Three rods in a circuit breaker's linkage each need a forked end that joins a crank by a 12 mm pin, 1800 a year. The crank is 15.88 mm plate that may be rolled 0.7 mm too thick; its edge lies up to 17.2 mm from the pin's axis and tilts up to 28° from square to the rod, whose end has a left-hand M12 thread (the far end a right-hand one) and stands 31 mm from that axis, with some adjustment either way. Rain reaches two of the joints; the highest pull, as the contacts touch, is 3300 N, the pin takes at most 29.18 mm between its head and its clip, and two such forks pass each other with their rods' axes only 30.5 mm apart.

Two limits set the outside: 29.18 mm along the pin and 30.5 mm between passing rods. Square bar of 28.575 mm meets both, so the fork is milled from it with only its end rounded. The material is C45, zinc-plated against rain.

The slot is 17 mm wide. That leaves 1.1 mm on a nominal crank and still 0.4 on the thickest. It runs 29.5 mm from the pin's axis, so its floor clears the tilted edge of the crank by about 2 mm.

The body ends 48 mm from the axis. With the rod's end at 31 mm, 17 mm of thread is engaged. The hole is tapped right through to the slot, left-handed to suit the rod, so turning the rod sets its length with both pins in place.

Each prong is 5.8 mm thick. Beside the pin, 3300/(2 x 5.8 x 16.6) is about 17 MPa.

CAD program (OpenSCAD, mm):

```openscad
// Left clevis.

$fn = 96;

PIN_D = 12;
CLEVIS_W = 28.575;
CLEVIS_L = 48;
CLEVIS_THROAT = 29.5;
CLEVIS_FORK = 17;  // it leaves 0.4 on a crank whose plate is rolled 0.7 too thick
eps = 0.01;

module profile() {
    difference() {
        union() {
            circle(d = CLEVIS_W);
            translate([-CLEVIS_W / 2, 0])
                square([CLEVIS_W, CLEVIS_L]);
        }
        circle(d = PIN_D);
    }
}

module clevis() {
    difference() {
        rotate([90, 0, 0])
            linear_extrude(height = CLEVIS_W, center = true)
                profile();
        cube([2 * CLEVIS_W, CLEVIS_FORK, 2 * CLEVIS_THROAT], center = true);
        translate([0, 0, CLEVIS_THROAT - eps])
            cylinder(r = 6, h = CLEVIS_L - CLEVIS_THROAT + 2 * eps);  // M12
    }
}

clevis();
```
